We need the piece that closes a floor robot's sliding bumper from below, guides it and stops it lifting off. Datum: floor under the robot's centre, y forward, mm.

- Bumper: lower edge at z 19.3, outer radius 167.5. Six bosses for 2.2 mm screws (heads 1.8 high) at radius 163, 20°, 42° and 62° either side of straight ahead.
- Chassis: front wall of radius 158.15 about a point 2 behind centre. Two roofs, z 19.7 to 21.6, have fore-and-aft slots at x ±131, y 69.45 to 78.55, the right 5.3 wide, the left 6.2. The bays under them are open from x ±125.7 outward, y 67 to 81.
- The bumper moves 4 back from its front stop.

Someone may lift the robot by its bumper: 14.3 N per side. Nothing may hang below z 15, the height of a door sill. Make 50,000 a year.

One ABS moulding does all three jobs. It is a curved strip 2 mm thick, drawn straight up and down and gated at its front edge.

Its inner radius is 160.5. Pushed back 4 mm, it still clears the chassis wall, which reaches 156.15 at the front, by about 0.35 mm.

Two ears 9 mm wide reach inward under the chassis roofs with 0.4 mm of air and stop the bumper lifting. With 14.3 N about 10 mm from the root, the bending stress is 143 / (9 × 2² / 6) = 24 MPa, which ABS carries for a lift by hand.

A 5 mm peg on each ear runs in its slot. The close right slot guides and the wide left one takes up shrinkage. The pegs are cored from below to avoid sinks.

Along the outer edge a lip reaches down to 15.5. It is as deep as the screw heads, so it shields them and still clears the sill.

The part in CadQuery (millimetres):

```python
"""Bumper strip. Its lip shields the screw heads and clears a 15 mm sill; its two ears lie under the chassis's roofs."""

from math import cos, radians, sin
import cadquery as cq

DRAFT = 0.6
SMALL_CLEAR = 2.6
SIDES = (1, -1)  # right, left


def both(*points):
    """The points on the right side, and their mirror images on the left."""
    return [(side * x, *rest) for x, *rest in points for side in SIDES]


def polar(centre, radius, angle):
    return (centre[0] + radius * cos(radians(angle)), centre[1] + radius * sin(radians(angle)))


ORIGIN = (0, 0)
BUMPER_R = 167.5
BUMPER_Z = 19.3
STRIP_R, STRIP_Z, STRIP_LIP_Z, STRIP_Y = 160.5, 17.3, 15.5, 42
STRIP_SCREWS = both(*[polar(ORIGIN, 163, a) for a in (70, 48, 28)])
PEGS = both((131, 76))
PEG_D = 5
PEG_ROOF = (19.7, 21.6)

section = [
    (STRIP_R, BUMPER_Z),
    (STRIP_R + 0.1, STRIP_Z),
    (BUMPER_R - 2.2, STRIP_Z),
    (BUMPER_R - 2.1, STRIP_LIP_Z),
    (BUMPER_R - 1.2, STRIP_LIP_Z),
    (BUMPER_R - 0.1, STRIP_LIP_Z + 1.2),
    (BUMPER_R, BUMPER_Z),
]

top = cq.Workplane("XY", origin=(0, 0, BUMPER_Z))
bottom = cq.Workplane("XY", origin=(0, 0, STRIP_Z))

front = top.center(0, (STRIP_Y + 200) / 2).rect(400, 200 - STRIP_Y).extrude(-BUMPER_Z, taper=DRAFT)
ears = (
    bottom.pushPoints(both((PEGS[0][0] + 10, PEGS[0][1])))
    .slot2D(29, 9)
    .extrude(BUMPER_Z - STRIP_Z)
    .intersect(bottom.circle(STRIP_R + 1).extrude(BUMPER_Z - STRIP_Z))
)
pegs = top.pushPoints(PEGS).circle(PEG_D / 2).extrude(PEG_ROOF[1] + 0.6 - BUMPER_Z, taper=DRAFT)
peg_holes = bottom.pushPoints(PEGS).circle(2 / 2).extrude(PEG_ROOF[1] - 1 - STRIP_Z)
screw_holes = bottom.pushPoints(STRIP_SCREWS).circle(SMALL_CLEAR / 2).extrude(BUMPER_Z - STRIP_Z)

strip = (
    cq.Workplane("XZ")
    .polyline(section)
    .close()
    .revolve(360, (0, 0, 0), (0, 1, 0))
    .intersect(front)
    .union(ears)
    .union(pegs)
    .cut(peg_holes)
    .cut(screw_holes)
)

result = strip
```
